The tilting head of a robot wrist turns ±135° between two cheeks. This hollow pivot carries its near side, with a drive shaft through its middle. Datum: wrist middle plane, distances outward along the tilt axis, in mm.

- Head: face at 44, bore Ø44, six M4 on Ø54 from 30°.
- Cheek: inner face at 46, outer at 64. Main bearing 65 × 85 × 10, at 52 to 62; a spring washer pushes its outer ring outward, and the pivot must stop the inner ring.
- Drive shaft: Ø10, up to 4300 rpm, in two bearings 10 × 22 × 6. A gear's back ends at 23 and a pulley begins at 68.5.
- Grease round the gear must not reach the belt: seal 10 × 19 × 7.

Radial load is 800 N at most. We build 300 wrists a year.

Everything here is concentric, and the bearing seats must run true to each other, so the part is turned from C45. Only the screw holes are milled afterwards.

Outside, a spigot just under 44 mm and 8 mm long centres the pivot in the head. Then comes the 65 mm bearing seat, ending at a 70 mm collar that takes the spring's thrust on the inner ring. A 32 mm nose reaches in to 27, so the shaft's inner bearing sits close behind the gear.

Inside, the shaft bearings sit at the two ends, 32 mm apart between centres, which steadies the pulley's overhang. Between them the bore narrows to 19 mm. That one step gives both bearings a shoulder and the seal its seat.

The M4 heads sink 9 mm from the outer end, clear of the pulley. Their 8 mm seats leave 1.5 mm of wall under the main bearing, the thinnest place. The 800 N acts only 13 mm from the head's face, about 10 N m.

CAD program (build123d, mm):

```python
"""Trunnion."""

import math
from collections import namedtuple
from build123d import *

LEAD_IN = 0.5
PLAY = 0.04  # off the diameter of a spigot
BEARING_GRIP = 0.02  # half of it comes off the diameter of the shaft bearings' seats: 21.99, within N7
PITCH = {3: 0.5, 4: 0.7, 5: 0.8, 6: 1, 8: 1.25, 10: 1.5, 12: 1.75, 20: 1.5, 32: 1.5, 40: 1.5}
TAP_DRILL = {3: 2.5, 4: 3.3, 5: 4.2, 6: 5, 8: 6.8, 10: 8.5, 12: 10.2, 20: 18.5}
CLEAR = {3: 3.4, 4: 4.5, 5: 5.5, 6: 6.6, 8: 9, 10: 11, 12: 13.5}
COUNTERBORE = {3: 6.5, 4: 8, 5: 10, 6: 11, 8: 15, 10: 17.5, 12: 20}
SHAFT_BEARING = (10, 22, 6)
TILT_HALF = 44
MITRE_BACK = 23
TRUNNION_D = 65
TRUNNION_END = 62
BEVEL_SEAL = (10, 19, 7)


def polar(r, angle, at=(0, 0)):
    return (at[0] + r * math.cos(math.radians(angle)), at[1] + r * math.sin(math.radians(angle)))


def circle_of(d, count, start=0, at=(0, 0)):
    return [polar(d / 2, start + k * 360 / count, at) for k in range(count)]


def outline(points, radius=0):
    """A polygon; a point's third number, or else radius, rounds its corner."""
    with BuildSketch() as sketch:
        with BuildLine():
            Polyline([p[:2] for p in points], close=True)
        make_face()
        for p in points:
            if r := (p[2] if len(p) > 2 else radius):
                fillet(sketch.vertices().sort_by_distance((p[0], p[1], 0))[0], r)
    return sketch.sketch


def oblong(at, w, h, r, angle=0):
    with BuildSketch() as sketch:
        with Locations(at):
            SlotOverall(w, h, rotation=angle) if r >= h / 2 else RectangleRounded(w, h, r, rotation=angle) if r else Rectangle(w, h, rotation=angle)
    return sketch.sketch


def prism(sketch, plane, low, high):
    with BuildPart() as part:
        extrude(plane.offset(low) * sketch, high - low, dir=plane.z_dir)
    return part.part


def spun(points, plane=Plane.XY):
    """A section of (radius, height[, corner radius]) turned about the plane's normal."""
    with BuildPart() as part:
        revolve(Plane(plane.origin, plane.x_dir, -plane.y_dir) * outline(points), Axis(plane.origin, plane.z_dir))
    return part.part


Facing = namedtuple("Facing", "box z top")  # box: x0, y0, x1, y1, open all round
Bore = namedtuple("Bore", "d z top at cored lead fit clear", defaults=((0, 0), 0, LEAD_IN, False, 0))  # from a cored or earlier diameter; the cutter stays outside clear
Spigot = namedtuple("Spigot", "d outer z top at lead", defaults=((0, 0), LEAD_IN))  # cleared from d out to outer
Pocket = namedtuple("Pocket", "at w h r z top angle", defaults=(0,))
Rim = namedtuple("Rim", "at w h r z top")  # the outside of a piece that is milled from a block
Drilled = namedtuple("Drilled", "points d z top flat", defaults=(False,))  # full diameter down to z
Tapped = namedtuple("Tapped", "points m top depth through", defaults=(0,))  # through: length of a through hole
Reamed = namedtuple("Reamed", "points d top depth spare", defaults=(1.5,))  # spare: drilled beyond the reamer
CONE = math.tan(math.radians(20))  # a carbide drill's point


def sunk(points, m, top, seat, under):
    """Counterbored clearance holes."""
    return [Drilled(points, COUNTERBORE[m], seat, top, True), Drilled(points, CLEAR[m], under - 1, seat)]


def drill_floor(f):
    """Where the full diameter of a tapping or reaming drill ends."""
    return f.top - (f.depth + f.spare if isinstance(f, Reamed) else (f.through or f.depth + 2 * PITCH[f.m]) + 0.5)


def cutter(f):
    """What a feature takes away, in its set-up's plane."""
    clear = f.top + 0.5
    if isinstance(f, Facing):
        x0, y0, x1, y1 = f.box
        return [prism(oblong(((x0 + x1) / 2, (y0 + y1) / 2), x1 - x0, y1 - y0, 0), Plane.XY, f.z, clear)]
    if isinstance(f, Rim):
        return [prism(oblong(f.at, f.w + 40, f.h + 40, 0) - oblong(f.at, f.w, f.h, f.r), Plane.XY, f.z, clear)]
    if isinstance(f, Pocket):
        return [prism(oblong(f.at, f.w, f.h, f.r, f.angle), Plane.XY, f.z, clear)]
    if isinstance(f, Spigot):
        r = f.d / 2
        wall = [(r - f.lead, clear), (r - f.lead, f.top), (r, f.top - f.lead)] if f.lead else [(r, clear)]
        return [Pos(*f.at) * spun([*wall, (r, f.z), (f.outer / 2, f.z), (f.outer / 2, clear)])]
    if isinstance(f, Bore):
        r = f.d / 2
        wall = [(r, f.top - f.lead), (r + f.lead, f.top), (r + f.lead, clear)] if f.lead else [(r, clear)]
        return [Pos(*f.at) * spun([(0, f.z), (r, f.z), *wall, (0, clear)])]
    if isinstance(f, Drilled):
        r = f.d / 2
        hole = spun([(0, f.z - r * CONE * (not f.flat)), (r, f.z), (r, clear), (0, clear)])
    else:
        r, core, floor = (f.m / 2, TAP_DRILL[f.m] / 2, drill_floor(f)) if isinstance(f, Tapped) else (f.d / 2, f.d / 2 - 0.1, drill_floor(f))
        end = [(0, floor), (r, floor)] if getattr(f, "through", 0) else [(0, floor - core * CONE), (core, floor), (core, f.top - f.depth), (r, f.top - f.depth)]
        hole = spun([*end, (r, clear), (0, clear)])
    return [Pos(*p) * hole for p in f.points]


def machine(setups):
    """Takes the features of each set-up off the part that is being built."""
    for plane, features in setups.values():
        add([plane * c for f in features for c in cutter(f)], mode=Mode.SUBTRACT, clean=False)


ABOVE = Plane.XY
TRUNNION_SCREWS = circle_of(54, 6, 30)


def stepped(outside, inside=(), edge=LEAD_IN):
    """A turned section from (diameter, from, to) steps outside and inside, with every standing edge broken."""
    corners = [(d / 2, z) for d, *ends in outside for z in ends] + ([(d / 2, z) for d, *ends in inside for z in ends][::-1] or [(0, outside[-1][2]), (0, outside[0][1])])
    points = []
    for a, b, c in zip(corners[-1:] + corners, corners, corners[1:] + corners[:1]):
        standing = (b[0] - a[0]) * (c[1] - b[1]) - (b[1] - a[1]) * (c[0] - b[0]) > 0.9 * math.dist(a, b) * math.dist(b, c)
        size = min(edge, math.dist(a, b) * 0.4, math.dist(b, c) * 0.4)
        toward = lambda p: tuple(u + (v - u) * size / math.dist(b, p) for u, v in zip(b, p))
        points += [toward(a), toward(c)] if standing and b[0] and size > 0.19 else [b]
    return points


TRUNNION_NOSE, TRUNNION_TOP, TRUNNION_SEAT, SHAFT_SEAT = MITRE_BACK + 4, TRUNNION_END + 3, 56, SHAFT_BEARING[1] - BEARING_GRIP / 2
TRUNNION = stepped([(32, TRUNNION_NOSE, 36), (44 - PLAY, 36, TILT_HALF), (TRUNNION_D, TILT_HALF, TRUNNION_END), (70, TRUNNION_END, TRUNNION_TOP)],
                   [(SHAFT_SEAT, TRUNNION_NOSE, TRUNNION_NOSE + 6), (BEVEL_SEAL[1], TRUNNION_NOSE + 6, TRUNNION_TOP - 6), (SHAFT_SEAT, TRUNNION_TOP - 6, TRUNNION_TOP)])


def trunnion_cuts():
    return {"holes": (ABOVE, sunk(TRUNNION_SCREWS, 4, TRUNNION_TOP, TRUNNION_SEAT, TILT_HALF))}


section_ = TRUNNION
setups = trunnion_cuts()

with BuildPart() as part:
    add(spun(section_))
    machine(setups or {})

result = part.part
```
